- Holds two shock absorbers back to back under a sliding carriage, one for each end of travel.
- Datum: centre of the carriage's mounting face, which looks down; y along travel.
- Carriage: M8 threads 14 deep at y ±22, and an 8 mm dowel at the centre that stands out 10 mm.
- Absorbers: M25 x 1.5 bodies 110 long, axis 25 mm below the face, fronts at y ±185. They must not unscrew in service.
- Load: 13 kN along the axis in an emergency stop, from either end.
- Room: a magnet track 16 mm to one side of the axis. On the other side, guide end caps at 15.5 mm from y ±88.5, and guide blocks at 14.5 mm from y ±109.5. The machine base lies 51 mm below the face.
- 120 a year.

Width decides this piece. An M25 thread has to fit between magnet track and guide, so the block is 29 mm wide. That leaves 1.5 mm to the track, 1 mm to the end caps, and only 2 mm of wall beside the thread. The load runs lengthwise, though: around the thread 29 × 44 − 491 = 785 mm² remains, and 13 kN gives 17 MPa. Milled 6061 is enough.

At 210 mm long it grips 30 mm of each body and ends before the guide blocks begin. The 44 mm height leaves 7 mm above the base.

The dowel takes the shear. Without help from the screws' grip, 13 kN on its 50 mm² is 259 MPa, about where an unhardened ISO 2338 pin yields. So the carriage's designer is asked for a hardened one, ISO 8734, 8 × 20, which bears over twice that and fits the same holes. The axis lies 25 mm below the face, so the stop also tips the block with 325 N·m. Over the 127 mm from the far end to the farther screw, that is 2.6 kN even if one M8 took it all. The screws sit in counterbores from below, 15 mm wide and 11 mm deep. An M5 set screw under each thread locks the absorber.

The part in CadQuery (millimetres):

```python
"""Bumper holder. Hangs under the carriage, with a bumper screwed into each end and locked by a set screw.

z = 0 is its underside; the face against the carriage, the brief's datum, is at z = 44.
"""

import math
import cadquery as cq

TRAVEL = 1000
OVERTRAVEL = 5  # to the bumpers, each way
BUMPER_STROKE = 25
STROKE = TRAVEL / 2 + OVERTRAVEL + BUMPER_STROKE
PITCH = {3: 0.5, 4: 0.7, 5: 0.8, 6: 1, 8: 1.25, 10: 1.5, 12: 1.75, 25: 1.5}
TAP_DRILL = {3: 2.5, 4: 3.3, 5: 4.2, 6: 5, 8: 6.8, 10: 8.5, 12: 10.2, 25: 23.5}
CLEARANCE = {3: 3.4, 4: 4.5, 5: 5.5, 6: 6.6, 8: 9, 10: 11, 12: 14}  # ISO 273, but for M12
COUNTERBORE = {3: 6.5, 5: 9.5, 6: 11, 8: 15, 10: 17.5, 12: 20}
DOWEL_D, DOWEL_L = 8, 20  # ISO 8734, hardened: the carriage's pin takes the shear of a stop
SLIP = 0.03
REAM_STOCK, REAM_RUNOUT = 0.2, 0.6
LEAD_IN = 0.5
DRILL_POINT = 118
SEAT_Z = 50
BLOCK_H = 60
BLOCK_TOP = SEAT_Z + BLOCK_H
RIB_H = 2
STOP_Y = 746
STOP_L = 48
BUMPER_Z = 83
BUMPER_D = 25
BUMPER_L = 110
BUMPER_SEAT = 30
ROD_HEAD_L = 7
BUMPER_FRONT = STOP_Y - STOP_L / 2 - ROD_HEAD_L - STROKE
HOLDER_L = 2 * (BUMPER_FRONT - BUMPER_L + BUMPER_SEAT)
HOLDER_W = 29
HOLDER_H = 44
HOLDER_SCREWS = 44
SET_SCREWS = 184
HOLDER_Z = BLOCK_TOP - RIB_H - HOLDER_H
HOLDER_WALL = BUMPER_Z - HOLDER_Z - BUMPER_D / 2


def blind(radius, depth, core, drill_depth, lead_in=0):
    """Half section (radius, height) of a blind hole with its mouth at height 0."""
    point = core / math.tan(math.radians(DRILL_POINT / 2))
    top = [(radius + lead_in, 0), (radius, -lead_in)] if lead_in else [(radius, 0)]
    return [(0, 0), *top, (radius, -depth), (core, -depth), (core, -drill_depth), (0, -drill_depth - point)]


# Body, with the bolt holes and set screw taps from below
holder = (
    cq.Workplane("XY")
    .box(HOLDER_W, HOLDER_L, HOLDER_H, centered=(True, True, False))
    .edges("|Z")
    .fillet(1)
    .faces("<Z")
    .workplane(origin=(0, 0, 0))
    .rarray(1, HOLDER_SCREWS, 1, 2)
    .cboreHole(CLEARANCE[8], COUNTERBORE[8], 11)
    .faces("<Z")
    .workplane(origin=(0, 0, 0))
    .rarray(1, SET_SCREWS, 1, 2)
    .hole(5, HOLDER_WALL + 1)
)

# Reamed dowel hole in the top
dowel_d = DOWEL_D + SLIP
dowel_depth = DOWEL_L / 2 + 2
dowel_hole = (
    cq.Workplane("XZ", origin=(0, 0, HOLDER_H))
    .polyline(blind(dowel_d / 2, dowel_depth, round(dowel_d - REAM_STOCK, 1) / 2, dowel_depth + REAM_RUNOUT, LEAD_IN))
    .close()
    .revolve(360, (0, 0, 0), (0, 1, 0))
)

# Tapped bumper hole in each end
bumper_depth = BUMPER_SEAT + 4
bumper_section = blind(BUMPER_D / 2, bumper_depth, TAP_DRILL[BUMPER_D] / 2, bumper_depth + 3 * PITCH[BUMPER_D])
bumper_hole = (
    cq.Workplane("YZ", origin=(0, 0, BUMPER_Z - HOLDER_Z))
    .polyline([(HOLDER_L / 2 + h, r) for r, h in bumper_section])
    .close()
    .revolve(360, (0, 0, 0), (1, 0, 0))
)

result = holder.cut(dowel_hole).cut(bumper_hole).cut(bumper_hole.mirror("XZ"))
```
